The robot's "eye" on its left: a dark red, glossy lens with a 1 W lamp behind it. It closes a window in the white ASA shell and has to keep rain out.

The shell is 2.2 thick and curves round the nose there; you'll get its inner surface as a file. The window is drawn on a plane that faces 45 degrees to the left of straight ahead and 2.8 degrees down, x toward the flank and y up. The plane's origin is at (205, -445, 275) in the shell's file, where x points to the robot's left, y to its tail and z up from the ground. The window's corners are (-108, -39), (36, -39) and (104, 44), rounded 7, 50 and 7. The first two sides are straight, and the last is an arc from the third corner through (-25, 27) back to the first.

The lens goes in from inside, and a lamp housing will be glued to its back. Sun and small knocks, no other load. Twenty left-hand ones a year.

A flat lens can't lie against a shell that curves round the nose, so this one takes the curve of the shell's inner surface, less 0.15 for the glue. Then the bond is equally thin all round, and the step to the shell's skin is even and easy to fill with sealant.

I choose acrylic: it comes in clear dark red sheet, keeps its gloss in the sun and forms easily. A 3 mm sheet is vacuum-formed and ends up about 2.5 thick. The outline is then routed. At 20 a year a simple forming tool is enough, where an injection mould for an optical surface would not pay.

The outline is the window's, grown by 7 mm on every side. That lap is the bonding land for the shell in front, and for the housing behind. The lens has no holes or clips, which would start cracks in acrylic.

The part in CadQuery (millimetres):

```python
"""Left lens."""

import math
import cadquery as cq

BOND = 0.15  # glue line
NOSE_Y, TAIL_Y, HALF_WIDTH, ROOF_Z = -525, 535, 291, 600
BELT_Z = 215
NOSE_SWEEP = (20, 45, 138)  # the nose leans back by these, times the first three powers of the height
SHOULDER_Y = (-215, -85)  # where the nose runs into the flank, at the belt and at the roof
NOSE_PLAN = ((0.47, 0.85, 0.21, 0.55), (0.45, 0.86, 0.07, 0.85))  # fullness of the nose in plan, at the belt and at the roof
NOSE_POINTS, LOFT_ROWS = 14, 9
SHELL_DRAFT, TAIL_CORNER_R = 2, 22
SHELL_WALL = 2.2
LENS_AT, LENS_TURN, LENS_T, LENS_LAP = (205, -445, 275), 45, 2.5, 7
LENS_TIP, LENS_HEEL, LENS_WING, LENS_BROW, LENS_R = (-108, -39), (36, -39), (104, 44), (-25, 27), (7, 50, 7)


def slope(degrees):
    return math.tan(math.radians(degrees))


LENS_PLANE = cq.Plane(
    origin=LENS_AT,
    xDir=(1, slope(LENS_TURN), 0),
    normal=(slope(LENS_TURN), -1, -2 * slope(SHELL_DRAFT)),
)


def bezier(points, u):
    n = len(points) - 1
    return sum(
        (cq.Vector(*p) * (math.comb(n, i) * u**i * (1 - u) ** (n - i)) for i, p in enumerate(points)),
        cq.Vector(),
    )


def nose_curve(half, front, shoulder, plan):
    """Control points of half the nose in plan, from the centre line to the flank."""
    flat, corner_x, corner_y, run_in = plan
    depth = shoulder - front
    return [
        (0, front),
        (flat * half, front),
        (corner_x * half, front + corner_y * depth),
        (half, front + run_in * depth),
        (half, shoulder),
    ]


def shell_row(z):
    """The shell at height z: its nose curve, and the half width, y and corner radius of its tail."""
    t, lean = (z - BELT_Z) / (ROOF_Z - BELT_Z), (z - BELT_Z) * slope(SHELL_DRAFT)
    front = NOSE_Y + sum(k * t ** (i + 1) for i, k in enumerate(NOSE_SWEEP))

    def mix(low, high):
        return low + (high - low) * t * t

    curve = nose_curve(HALF_WIDTH - lean, front, mix(*SHOULDER_Y), [mix(*pair) for pair in zip(*NOSE_PLAN)])
    return curve, HALF_WIDTH - lean, TAIL_Y - lean, TAIL_CORNER_R


def nose_point(z, u, inset):
    """A point of the nose at height z, inset under the skin. u: 0 on the centre line, 1 at the flank."""
    curve = shell_row(z)[0]
    p, along = bezier(curve, u), bezier(curve, u + 1e-4) - bezier(curve, u - 1e-4)
    out = cq.Vector(along.y, -along.x).normalized()
    lean = (bezier(shell_row(z + 1)[0], u) - p).dot(out)
    return p - out * (inset * math.hypot(1, lean))


def flip(p):
    return cq.Vector(-p.x, p.y)


def section(z, inset):
    """The outline at height z: nose, flanks, tail corners and tail."""
    curve, half, tail, corner = shell_row(z)
    r = corner - inset
    side = [nose_point(z, k / NOSE_POINTS, inset) for k in range(NOSE_POINTS + 1)]
    centre = cq.Vector(half - inset - r, tail - inset * math.hypot(1, shell_row(z + 1)[2] - tail) - r)
    reach = side[-1] - centre
    start = math.atan2(reach.y, reach.x) + math.acos(r / reach.Length)
    a, b, c = (centre + cq.Vector(math.cos(t), math.sin(t)) * r for t in (start, math.pi / 4, math.pi / 2))
    points = [flip(p) for p in side[:0:-1]] + side
    way = (a - side[-1]).normalized() * (4 * (curve[4][1] - curve[3][1]) / NOSE_POINTS)
    return (
        cq.Workplane("XY", origin=(0, 0, z))
        .spline(points, tangents=[-flip(way), way], parameters=list(range(len(points))), scale=False)
        .lineTo(a.x, a.y)
        .threePointArc(b, c)
        .lineTo(-c.x, c.y)
        .threePointArc(flip(b), flip(a))
        .close()
        .val()
    )


def shell_body(inset):
    """All that lies deeper than inset under the shell's skin; it runs on below the belt."""
    low, high = BELT_Z - 10 - inset, ROOF_Z - inset
    return cq.Solid.makeLoft([section(low + (high - low) * k / (LOFT_ROWS - 1), inset) for k in range(LOFT_ROWS)])


def lens_outline(grown):
    wire = (
        cq.Workplane("XY")
        .moveTo(*LENS_TIP)
        .lineTo(*LENS_HEEL)
        .lineTo(*LENS_WING)
        .threePointArc(LENS_BROW, LENS_TIP)
        .close()
        .val()
    )
    face = cq.Face.makeFromWires(wire)
    for corner, r in zip((LENS_TIP, LENS_HEEL, LENS_WING), LENS_R):
        vertex = min(face.Vertices(), key=lambda v: (v.Center() - cq.Vector(*corner)).Length)
        face = face.fillet2D(r, [vertex])
    return face.outerWire().offset2D(grown)[0]


def glazing(plane, outline, thickness):
    """A formed pane that is bonded behind a window of the shell, in the coordinates of its plane."""
    to_local = plane.location.inverse
    outer = shell_body(SHELL_WALL + BOND).moved(to_local)
    inner = shell_body(SHELL_WALL + BOND + thickness).moved(to_local)
    return (
        cq.Workplane("XY")
        .add(outline)
        .toPending()
        .extrude(90, both=True)
        .intersect(cq.Workplane(obj=outer))
        .cut(cq.Workplane(obj=inner))
    )


result = glazing(LENS_PLANE, lens_outline(LENS_LAP), LENS_T)
```
